- Purpose: give a levelling foot its thread under the base of a wet bench.
- The base tube above is 304, 50 mm wide with a 2 mm wall. Its underside is 110 mm above the ground and has an 18 mm hole on the foot's axis.
- The foot has an M16 stem with a pitch of 2 mm, which passes up into the tube. Its lock nut, 24 mm across flats, tightens against this part from below.
- Six feet carry a filled bench of up to 2000 kg. The middle pair may take half of it, so one foot takes 4.9 kN, straight up.
- Fitters reach under the bench to turn the feet.
- Clean room at 20 °C, with occasional spilled water or dilute acid.
- Quantity: 72 a year.

The tube's wall is only 2 mm thick, one turn of an M16 thread, so the thread needs metal of its own. The pad is a 10 mm plate of 304 with M16 tapped right through, which gives five turns. Taking half of the thread's cylinder as metal, 4900 / (0.5 × π × 13.5 × 10) = 23 MPa in shear.

It is 66 mm square. Under a 50 mm tube that leaves a shelf of 8 mm along each side, where a fillet weld can lie. A pad as wide as the tube would have no such corner to weld into. Its flat underside also gives the lock nut a full seat.

The outline is cut by laser, with 10 mm corner radii, and the hole is then drilled and tapped. Tumbling takes the sharp edges off, since hands work here unseen. The pad is passivated after welding.

The part in OpenSCAD (millimetres):

```openscad
// Foot pad. z = 0 is its underside, 100 mm above the ground; the tube lies on its top.

$fn = 96;

CASTOR_STEM = [16, 25];
PAD_T = 10;

eps = 0.01;

// A block centred on the z axis, standing on z = 0; r rounds its upright edges.
module block(x, y, z, r) {
    linear_extrude(z)
        offset(r)
            square([x - 2 * r, y - 2 * r], center = true);
}

difference() {
    block(66, 66, PAD_T, 10);
    translate([0, 0, -eps])
        cylinder(d = CASTOR_STEM[0], h = PAD_T + 2 * eps);
}
```
